- What it does: shuts the outer end of a drone's hollow arm against water and grips the four leads that pass through, so that folding the arm doesn't tug at the motor pod.
- Arm tube: carbon, 23 mm bore. The part sits just inside its end.
- Leads, from the tube's axis (across, up): two power leads of 3.2 mm at (2.2, -2.2) and (-2.2, -2.2); a signal lead of 2.5 mm at (2, 2); a coax of 1.8 mm at (-2, 2).
- The leads already have their plugs on when this part is fitted.
- Rain and vibration, outdoors.
- Four per aircraft, 2,400 a year.

The part must seal a hard bore and soft leads at once, outdoors, so it is EPDM, compression moulded and parted at its middle.

- **Outside:** 24 mm in the 23 mm bore, a squeeze of 0.5 mm all round. It is 6 mm long, with 0.6 mm chamfers to start it into the tube.
- **Ring groove:** a solid plug would pass that squeeze straight on to the leads. A groove 2 mm deep in each face, at 7.5 mm radius, leaves a 2 mm web, so the rim takes up part of it and the web passes on the rest.
- **Lead holes:** each has its lead's own diameter, so what grips and seals the leads is the squeeze that the web passes on. The two power leads keep 1.2 mm of rubber between them.
- **Fitting:** finished plugs won't pass the holes, so the rubber is slit with a knife to each hole, closed round the leads and pushed in. The bore's squeeze then holds the slits shut.

CAD program (build123d, mm):

```python
"""Tube grommet."""

from functools import cache
from build123d import *

TUBE_BORE = 23
GROMMET_L, GROMMET_SQUEEZE = 6, 0.5
ARM_LEADS = {"plus": (3.2, 2.2, -2.2), "minus": (3.2, -2.2, -2.2), "signals": (2.5, 2, 2), "coax": (1.8, -2, 2)}      # diameter, across and up


def prism(sketch, plane, start, end, taper=0):
    """The sketch drawn on plane, from start to end along its normal."""
    return extrude(plane.offset(start) * sketch, end - start, dir=plane.z_dir, taper=taper, mode=Mode.PRIVATE)


def turned(profile, plane=Plane.XY):
    """A body of revolution about the plane's normal, from (radius, height) points."""
    return Solid.revolve(Face(Wire.make_polygon([(r, 0, z) for r, z in profile])), 360, Axis.Z).transform_shape(plane.reverse_transform)


def grommet(bore, dish):
    """A rubber plug that shuts an arm's end and grips its four leads; z = 0 is its middle..
    It is slit with a knife to each hole and closed round the finished leads"""
    with BuildPart() as part:
        add(prism(bore, Plane.XY, -GROMMET_L / 2, GROMMET_L / 2))
        chamfer(part.edges().filter_by(Plane.XY), 0.6)
        for way in (1, -1):                                         # dished, so that its rim can give
            add(turned([(dish - 0.8, way * GROMMET_L / 2), (dish - 0.4, way), (dish + 0.4, way), (dish + 0.8, way * GROMMET_L / 2)]), mode=Mode.SUBTRACT)
        for d, across, up in ARM_LEADS.values():
            with Locations((across, up)):
                Cylinder(d / 2, GROMMET_L, mode=Mode.SUBTRACT)
    return part.part


@cache
def make_tube_grommet():
    with BuildSketch() as bore:
        Circle(TUBE_BORE / 2 + GROMMET_SQUEEZE)
    return grommet(bore.sketch, 7.5)


result = make_tube_grommet()
```
